This axle carries one wheel of a small driving toy, together with part of its gear train. Positions run outward from the toy's middle plane, in mm.

- 0: a second axle butts here while both wheels are pressed on.
- 10.6 to 14.3: plastic bearing, bore 2.6.
- 14.4 to 21.8: idling gear, bore 2.6. It must not drift outward.
- 22.6 to 25.3: clutch dog, bore 3.92, pressed on.
- 25.3 to 27.8: free gear, bore 4.1.
- 27.8 to 32.8: coil spring, 4.8 inside, pushing outward with up to 8 N on the next hub.
- 32.8 to 35.8: pinion, bore 2.92, pressed on.
- 36 to 39.9: plastic bearing, bore 3.1.
- 42.6 to 49.7: wheel hub, blind bore 2.46, pressed on.

Everything from the dog outward is threaded on from the outer end. A child can push the wheel's tread, at radius 32, sideways with 10 N, and the toy gets dropped. Torque reaches 60 mN m. Indoor use; 400,000 a year.

All the hubs outside the idling gear come on from one end, so the shaft has to get thinner toward that end. From a 6 mm collar it steps down to 4, 3 and 2.5 mm. The dog stops on the collar and the pinion on the end of the 4 mm step, so no pressing depth has to be gauged. The collar is 0.7 mm thick, from 21.9 to 22.6, and its inner face keeps the idling gear in place.

A solid collar and steps suit cold heading from wire, which wastes little steel at this number. The press seats are knurled afterwards, and zinc plating keeps off rust.

The weakest section is the 2.5 mm end where it enters the wheel. 10 N × 32 mm = 320 N mm there gives 209 MPa. A fall can multiply that, so the steel is a boron grade, hardened.

The inner end stops at 0.2, so the axle runs clear of its neighbour, yet the two meet when the wheels are pressed on. Both ends have 0.3 mm chamfers to enter their bores.

The model, in CadQuery:

```python
"""Axle."""

import cadquery as cq

LEAD_IN = 0.3
WHEEL_X = 41
WHEEL_HUB = (1.6, 10)
FACE_W = 2.5
SHAFT_D = 2.5
COLLAR_D = 6
CLUTCH_SEAT_D = 4
JOURNAL_D = 3
WHEEL_SPRING = dict(wire=0.6, outer=6, active_coils=3, free_length=7.7, fitted_length=5)  # 6.5 N with the clutch seated and 7.9 N as it slips, with 0.8 left to solid
COLLAR_X, DOG_X, OUTPUT_X = 21.9, 22.6, 25.3
TAKE_OFF_X = OUTPUT_X + FACE_W + WHEEL_SPRING["fitted_length"]
AXLE_ENDS = (0.2, 49.7)


def shaft_profile(start, *steps):
    """Radius and height round a shaft along Z, from each step's diameter and end. Both ends are chamfered."""
    ends = [start, *(end for _, end in steps)]
    first, *between, last = [(d / 2, z) for (d, end), begin in zip(steps, ends) for z in (begin, end)]
    return [(0, start), (first[0] - LEAD_IN, start), (first[0], start + LEAD_IN), *between, (last[0], last[1] - LEAD_IN), (last[0] - LEAD_IN, last[1]), (0, last[1])]


AXLE = shaft_profile(AXLE_ENDS[0], (SHAFT_D, COLLAR_X), (COLLAR_D, DOG_X), (CLUTCH_SEAT_D, TAKE_OFF_X), (JOURNAL_D, WHEEL_X + WHEEL_HUB[0] - 0.2), (SHAFT_D, AXLE_ENDS[1]))

result = cq.Workplane("XZ").polyline(AXLE).close().revolve(360, (0, 0, 0), (0, 1, 0))
```
